Two sliding rods brace the wrist of a patient in a hand trainer. Each 4 mm hardened rod slides in a steel tube, 6 mm outside and 4.1 mm inside. The therapist sets the length once per patient. This piece sits on the end of the tube and locks the rod.

Datum is the tube's end face. The tube is free for 10 mm behind it and the rod runs on in front. The tube itself carries all bending. What is left is a pull along the rod: allow 40 N, for a 1.3 kg device snatched up by one end.

Nothing may catch on sleeves or skin, and the outside may not exceed 14 mm. An M3 x 3 set screw is already in stock for other work. The piece is wiped with disinfectant. We need 200 a year, two per device.

Only a pull of 40 N has to be held, so a glued ring with one set screw does it.

The collar is turned from 6061 bar, 11 mm across and 8 mm long. A 6.1 mm seat, 3.5 mm deep, goes over the tube. The glue there covers 66 mm², so 40 N is 0.6 MPa. The rest of the bore is 4.1 mm like the tube's, so the rod runs straight through, and the step between them sets the collar against the tube's end.

The M3 hole stands 2.05 mm in front of that step, clear of the tube, and is tapped from one side in a jig. The wall there is 3.45 mm thick. A 3 mm set screw on the rod ends 5 mm from the axis. On a 10 mm collar that is level with the outside, but only along the middle of the hole. Beside it the round outside falls away by 0.23 mm, so the screw's rim stands 0.1 to 0.2 mm proud and can catch on a sleeve or skin. The collar is therefore 11 mm across, which sinks the whole screw by at least 0.29 mm and stays within the 14 mm.

The edge toward the tube has a 1.2 mm chamfer and the other 0.6 mm. Black anodising protects it from the disinfectant.

CAD program (build123d, mm):

```python
"""Brace collar. z = 0 is its end on the tube; the tube's end face, the brief's datum, lies at z = 3.5, and the rod runs on toward +z."""

from build123d import *

LOW = (Align.CENTER, Align.CENTER, Align.MIN)
TUBE_BORE = 4.1
TUBE_SEAT = 6.1
COLLAR_D = 11  # sinks the whole end of the 3 long set screw, its rim too
COLLAR_L = 8
COLLAR_LAP = 3.5


def turned(*half_section):
    """A round piece about Z, from its (radius, z) corners."""
    with BuildPart() as part:
        with BuildSketch(Plane.XZ):
            with BuildLine():
                Polyline(*half_section, close=True)
            make_face()
        revolve(axis=Axis.Z)
    return part.part


def collar_section():
    r, seat, bore = COLLAR_D / 2, TUBE_SEAT / 2, TUBE_BORE / 2
    return [(seat, 0), (r - 1.2, 0), (r, 1.2), (r, COLLAR_L - 0.6), (r - 0.6, COLLAR_L), (bore, COLLAR_L), (bore, COLLAR_LAP), (seat, COLLAR_LAP)]


COLLAR_SCREW = (COLLAR_LAP + COLLAR_L) / 2 - 0.2

blank = turned(*collar_section())
with BuildPart() as collar:
    add(blank)
    with Locations(Location((0, 0, COLLAR_SCREW), (0, -90, 0))):
        Cylinder(1.5, COLLAR_D, align=LOW, mode=Mode.SUBTRACT)  # M3 set screw

result = collar.part
```
